This table rides on a small air lift and carries a solder feeder. Positions are x/y from the feed wheel's axis, y to the rear.

- Below: NEMA 17 motor, 22 pilot standing up 2, M3 threads on a 31 square. Its screws come from above, through a 1.5 feeder frame that covers x −20.5 to 40.5, y ±26.
- Lift plate, under x −20.5 to −2.5, y −44 to −22: M3 threads at −15.5/−39.5 and −7.5/−26.5; 4 mm dowels at −7.5/−39.5 and −15.5/−26.5, standing up 6.
- On top: spool bracket, M3 screws at 52/−38 and 52/−21.
- M5 safety screw, pointing down, at 34.5/−32.5.

A 1 kg spool hangs from the bracket at y 96. A plate stands at y −48. A column stands at x 76.5, and the lift can be set up to 7 sideways towards it, so don't pass x 69.5, nor the slide at x −20.5. 400 a year.

The awkward load is the spool. It hangs far behind a bracket on the right, while the support is on the left, so the front strip of the table is twisted by 9.8 N × 122 mm = 1.2 N m. A strip 36 wide and 6 thick sees about 3 MPa and lets the spool sink about 0.1 mm. That is stiff enough, and 6 mm also gives the M3 and M5 threads their length.

I mill it from 6061 plate, 90 × 70 in an L shape, and anodise it. The rear right corner carries nothing and is left out, with a 6 mm radius in the inner corner.

The motor's pilot centres in a 22.1 bore. The two lift screws are sunk 3.3, so that their heads lie below the top. The dowels slip into reamed holes through the table, so it goes back to the same place after service.

The model, in CadQuery:

```python
"""Feeder table."""

import cadquery as cq

CLEARANCE = {3: 3.4, 4: 4.5, 5: 5.5, 6: 6.6}
COUNTERBORE = {3: 6.5, 4: 8, 5: 9.5, 6: 11}
LEAD_IN = 0.4

DOWEL_SLIP = 4.03
WORK_X = -80
WIRE_D = 1
LIFT_X = -64
LIFT_FACE = 37
LIFT_PLATE_Y = 141
TABLE_SCREW_SPOTS, TABLE_DOWEL_SPOTS = [(5, -6.5), (13, 6.5)], [(13, -6.5), (5, 6.5)]  # on the lift plate's top
WHEEL_D = 12
FEED_X = WORK_X - (WHEEL_D + WIRE_D) / 2
FEED_Y = 174
TABLE_T = 6
LIFT_PLATE_X = WORK_X + LIFT_X + LIFT_FACE
MOTOR_PILOT = 22
TABLE_OUTLINE = [(LIFT_PLATE_X - FEED_X, -44), (69.5, -44), (69.5, -8), (40.5, -8), (40.5, 26), (LIFT_PLATE_X - FEED_X, 26)]
TABLE_FILLET = 6
DROP_SCREW = (34.5, -32.5)
BRACKET_X = 63.5
BRACKET_HOLE_X = -11.5
BRACKET_HOLE_YS = (-38, -21)
TABLE_SCREWS = [(LIFT_PLATE_X + x - FEED_X, LIFT_PLATE_Y + y - FEED_Y) for x, y in TABLE_SCREW_SPOTS]
TABLE_DOWELS = [(LIFT_PLATE_X + x - FEED_X, LIFT_PLATE_Y + y - FEED_Y) for x, y in TABLE_DOWEL_SPOTS]

table = (
    cq.Workplane("XY")
    .polyline(TABLE_OUTLINE).close()
    .extrude(-TABLE_T)
    .edges("|Z").edges(cq.selectors.NearestToPointSelector((*TABLE_OUTLINE[3], -TABLE_T / 2)))
    .fillet(TABLE_FILLET)
)

# motor pilot, with its lead-in from below
seat = MOTOR_PILOT + 0.1
table = table.faces("<Z").workplane(origin=(0, 0, 0)).cskHole(seat, seat + 2 * LEAD_IN, 90)

# lift plate screws and dowels
table = (
    table.faces(">Z").workplane(origin=(0, 0, 0))
    .pushPoints(TABLE_SCREWS)
    .cboreHole(CLEARANCE[3], COUNTERBORE[3], 3.3)
)
table = (
    table.faces(">Z").workplane(origin=(0, 0, 0))
    .pushPoints(TABLE_DOWELS)
    .cskHole(DOWEL_SLIP, DOWEL_SLIP + 2 * LEAD_IN, 90)
)

# motor screws
table = table.faces(">Z").workplane(origin=(0, 0, 0)).rarray(31, 31, 2, 2).hole(CLEARANCE[3])

# M5 drop screw and M3 bracket threads
table = table.faces(">Z").workplane(origin=(0, 0, 0)).pushPoints([DROP_SCREW]).hole(5)
table = (
    table.faces(">Z").workplane(origin=(0, 0, 0))
    .pushPoints([(BRACKET_X + BRACKET_HOLE_X, y) for y in BRACKET_HOLE_YS])
    .hole(3)
)

result = table
```
